- Holds a lift motor and lets its toothed belt be tensioned. The motor's brake holds up the machine's arm through this belt alone, so the arm falls if the belt goes slack.
- Motor: 14 kg, shaft upward, flange 130 mm square, spigot 110 mm, four 9 mm holes on a 145 mm circle. It hangs through a window of 134 x 140 mm in a 20 mm top plate.
- The top plate has four M8 threads round the window, 176 mm apart across the belt and 90 mm along it.
- The belt's centre distance must change by 8 mm. Two M6 screws, 75 mm either side of the middle, push on this part's edge 8 mm above the top plate.
- The pulley's lower rim, 98 mm across, turns 15 mm above the motor's flange face. The belt's lower edge runs 18 mm above that face.
- Belt pull: up to about 1 kN. 40 a year.

The motor hangs from below and the plate rests on the top plate, so the motor's weight never pulls on the clamping screws. Thickness is a squeeze between two needs. The motor's M8 screws want thread, and the belt crosses the plate 18 mm up. At 12 mm the screws get one and a half diameters, and the belt clears by 6 mm. The pulley's rim sets no limit, as it turns over the wider spigot seat.

The spigot seat is 110 mm and goes right through, so the pulley's hub can dip into it. Four slots, 9 mm wide with 8 mm of travel, lie along the belt. The plate is 210 x 144 mm, which leaves 17 mm from the slots' centres to the side edges, and its edge is tall enough for the tension screws.

It is laser-cut from S235. The seat and the slots are then milled, because they place the motor.

CAD program (CadQuery, mm):

```python
"""Motor slide. Carries the lift motor; two screws push it back to tension the belt. Before the belt is slackened, the arm is run down onto its buffers."""

import cadquery as cq

CLEARANCE = {3: 3.4, 4: 4.5, 5: 5.5, 6: 6.6, 8: 9, 10: 11, 12: 13.5, 16: 17.5}
LEAD_IN = 0.5
SERVO_130 = {"spigot": 110, "circle": 145, "screw": 8}
TENSION_SLOT = 8
MOTOR_SLIDE = (210, 144, 12)
MOTOR_SLIDE_GRID = (176, 90)

plate = (
    cq.Workplane("XY")
    .box(*MOTOR_SLIDE, centered=(True, True, False))
    .edges("|Z")
    .fillet(5)
    .faces(">Z")
    .workplane(origin=(0, 0, 0))
    .rarray(*MOTOR_SLIDE_GRID, 2, 2)
    .slot2D(TENSION_SLOT + CLEARANCE[8], CLEARANCE[8], 90)
    .cutThruAll()
    .pushPoints([(0, 0)])
    .hole(SERVO_130["spigot"])  # circle-milled seat of the 130 servo flange
    .faces("<Z")
    .edges(cq.selectors.RadiusNthSelector(-1))
    .chamfer(LEAD_IN)
    .faces(">Z")
    .workplane(origin=(0, 0, 0))
    .polarArray(SERVO_130["circle"] / 2, 45, 360, 4)
    .hole(SERVO_130["screw"])  # M8
)

result = plate
```
